This is the lower of two cross-bars on which a stacker's forks hang; 150 a year. Datum: the plane on which the forks' shanks bear, the centreline, and the bar's lower edge.

- Fork mounting to ISO 2328 class 2B: a lip along the lower edge, 16 mm thick at its crest and 13 mm deep, its rear flank at 20°.
- Two upright plates, from 120 to 140 mm either side of the centreline, carry the bar. Their front edges are 40 mm behind the datum plane.
- End plates stand 355 mm out at each side, each with an M12 × 35 screw, 20 mm behind the plane and 55 mm up. The plates are 15 mm thick.
- A camera looks forward from the middle, 50 mm up. It has M5 screws 45 mm to each side and a 14 mm plug behind.

Each fork, 190 mm off centre, presses back with about 9.5 kN.

The bar fills the 40 mm between forks and uprights, and runs the full 710 mm between the end plates. Each fork presses 60 mm outside its upright, so the bar bends with 9.5 kN × 60 mm = 570 N m. At 100 mm high, of which 87 mm has full thickness above the lip, it sees 31 MPa across the hole for the camera's plug. Stiffness and a seat for the camera matter more than strength.

S355 flat bar of 40 × 100 mm is a stock size and welds to the uprights. It is sawn to length, then the lip is milled along one edge: 16 mm at the crest, with the 20° flank that the fork's lower hook needs. A cut edge would be too rough for forks that slide on from the ends.

Each end has an M12 thread 24 mm deep, which takes the 20 mm of screw beyond the end plate. In the middle an 18 mm hole passes the camera's plug, between two M5 threads 13 mm deep.

CAD program (build123d, mm):

```python
"""Carriage bar."""

import math
from functools import cache
from build123d import *

AFT = (-1, 0, 0)
SIDES = (-1, 1)  # near, far; the far side is the near side's mirror image
PITCH = {3: 0.5, 4: 0.7, 5: 0.8, 6: 1, 8: 1.25, 10: 1.5, 12: 1.75, 16: 2, 18: 1.5}
LIP_W = 16
LIP_H = 13
LIP_ANGLE = 20
BAR_T, BAR_H, BAR_HALF, BAR_SCREW = 40, 100, 355, (-20, -55)
EYE_HOLES = [(s * 45, 0) for s in SIDES]


def at_y(points, y, x=0, z=0):
    return [(x + u, y, z + v) for u, v in points]


def at_x(points, x, y=0, z=0):
    return [(x, y + u, z + v) for u, v in points]


def boss(points, way, d, length, mode=Mode.ADD):
    with Locations(*[Plane(p, z_dir=way) for p in points]):
        Cylinder(d / 2, length, align=(Align.CENTER, Align.CENTER, Align.MIN), mode=mode)


def drill(points, way, d, depth):
    boss(points, way, d, depth, Mode.SUBTRACT)


def sink(points, way, d, tip=0, angle=90):
    """A cone from d down to tip: a countersink, a lead-in or a drill's point."""
    with Locations(*[Plane(p, z_dir=way) for p in points]):
        Cone(d / 2, tip / 2, (d - tip) / 2 / math.tan(math.radians(angle / 2)), align=(Align.CENTER, Align.CENTER, Align.MIN), mode=Mode.SUBTRACT)


def tap_blind(points, way, d, depth):
    """A blind thread, with the core hole drilled three pitches further."""
    core, deep = d - PITCH[d], depth + 3 * PITCH[d]
    drill(points, way, d, depth)
    drill(points, way, core, deep)
    sink([Vector(p) + Vector(way) * deep for p in points], way, core, angle=118)


def outline(points, plane=Plane.XY):
    """A polygon; a third number rounds that corner."""
    with BuildSketch(plane) as sketch:
        Polygon(*[p[:2] for p in points], align=None)
        for x, y, r in (p for p in points if len(p) > 2):
            fillet(sketch.vertices().sort_by_distance((x, y, 0))[0], r)
    return sketch.sketch


def lip_back(depth):
    """From the carriage's face to the lip's sloping flank, so far under its crest."""
    return LIP_W + depth * math.tan(math.radians(LIP_ANGLE))


BAR_SECTION = [(0, 0), (-LIP_W, 0), (-lip_back(LIP_H), -LIP_H), (-BAR_T, -LIP_H), (-BAR_T, -BAR_H), (0, -BAR_H)]


def fork_bar():
    """A carriage bar, with its face on x = 0 and its lip's crest on z = 0; its ends are tapped for the end plates."""
    extrude(outline(BAR_SECTION, Plane.XZ), BAR_HALF, both=True)
    for s in SIDES:
        tap_blind(at_y([BAR_SCREW], s * BAR_HALF), (0, -s, 0), 12, 24)


@cache
def make_carriage_bar():
    """The lower bar, with the camera's seat. Drawn lip up, and turned over about x in the carriage: heights above its lower edge run along -z here."""
    with BuildPart() as part:
        fork_bar()
        drill([(0, 0, -BAR_H / 2)], AFT, 18, BAR_T)
        tap_blind(at_x(EYE_HOLES, 0, 0, -BAR_H / 2), AFT, 5, 13)
    return part.part


result = make_carriage_bar()
```
